Gear wheel for the wrist-bend drive of a robot, 400 a year.

It sits on a 25 mm hollow shaft with one key, 5 mm wide and 12 mm long, which stands 2 mm out of the shaft. Two circlips on the shaft, 14 mm apart face to face, hold it endwise. It is driven at half speed by a pinion with 32 straight teeth, module 1.5, 20 degrees, at 72 mm centres; the pinion's teeth are 16 mm wide and centred on the same plane. Torque peaks at 24 N m in either direction and reverses often. Speed reaches 1,960 rpm. The wheel runs in a closed, greased room.

Half speed from 32 teeth means 64, with a pitch circle of 96 mm and a tip circle of 99.

The circlips leave 14 mm, so I make the wheel a flat disc of that width, without a hub. The whole width then carries load, as the pinion is 1 mm wider on each side. The peak force is 24,000 / 48 = 500 N, which puts about 500 / (14 x 1.5 x 0.42) = 57 MPa on the tooth root.

Constant reversing wears flanks before it breaks teeth. So the wheel is hobbed from 16MnCr5 and case hardened, and its bore is ground last, to run true with the teeth.

The keyway is 5 mm wide and 2.3 mm deep, which clears the top of the key by 0.3 mm. The key's flank sees 24,000 / 12.5 / (12 x 2) = 80 MPa.

The model, in FreeCAD:

```python
"""Bend wheel."""

import math
import FreeCAD as App
import Part
from FreeCAD import Vector

Z = Vector(0, 0, 1)

WRIST_GEARS = (1.5, 32, 64)  # module, motor pinion, shaft wheel
BACKLASH = 0.1
KEYS = {12: (4, 2.5, 1.8), 25: (5, 3, 2.3), 40: (5, 2.5, 2.8)}  # shaft: DIN 6885 width, depth in shaft, in hub; the tubes take smaller keys than solid shafts
WHEEL_W = 14


def polar(radius, angle, z=0):
    return Vector(radius * math.cos(math.radians(angle)), radius * math.sin(math.radians(angle)), z)


def teeth(module, count, low, high):
    """A 20 degree involute wheel, with a gap on +x."""
    pitch, rad = module * count / 2, math.radians(20)
    base, root, tip = pitch * math.cos(rad), pitch - 1.25 * module, pitch + module

    def half_gap(r):
        roll = math.acos(min(base / r, 1))
        return math.degrees((math.pi * module / 2 + BACKLASH) / 2 / pitch + math.tan(roll) - roll - math.tan(rad) + rad)

    form = max(base, pitch - 0.8 * module)
    flank = [(r, half_gap(r)) for r in (form, (form + tip) / 2, tip)]
    heel = [(root, half_gap(form) - math.degrees(0.4 * module / root)), (root + 0.13 * module, half_gap(form) - math.degrees(0.11 * module / root)), flank[0]]
    edges = []
    for gap in (360 * k / count for k in range(count)):
        edges.append(Part.Arc(*[polar(r, gap - a, low) for r, a in reversed(flank)]).toShape())
        floor = [polar(r, gap - a, low) for r, a in reversed(heel)] + [polar(r, gap + a, low) for r, a in heel]
        edges += [Part.LineSegment(p, q).toShape() for p, q in zip(floor, floor[1:])]
        edges.append(Part.Arc(*[polar(r, gap + a, low) for r, a in flank]).toShape())
        edges.append(Part.LineSegment(polar(tip, gap + flank[2][1], low), polar(tip, gap + 360 / count - flank[2][1], low)).toShape())
    return Part.Face(Part.Wire(edges)).extrude(Z * (high - low))


def bore_cutter(bore, length, chamfer):
    """The bore, with a chamfer on every edge."""
    r = bore / 2
    points = [(0, 0), (r + chamfer, 0), (r, chamfer), (r, length - chamfer), (r + chamfer, length), (0, length), (0, 0)]
    profile = Part.Face(Part.makePolygon([Vector(x, 0, z) for x, z in points]))
    return profile.revolve(Vector(0, 0, 0), Z, 360)


def hub_keyway(bore, width, depth, low, high):
    return Part.makeBox(bore / 2 + depth, width, high - low, Vector(0, -width / 2, low))


module, _, count = WRIST_GEARS
bore = 25
key_width, _, key_depth = KEYS[bore]

wheel = teeth(module, count, 0, WHEEL_W)
wheel = wheel.cut(bore_cutter(bore, WHEEL_W, 0.3))
wheel = wheel.cut(hub_keyway(bore, key_width, key_depth, 0, WHEEL_W))

result = wheel
Part.show(result)
```
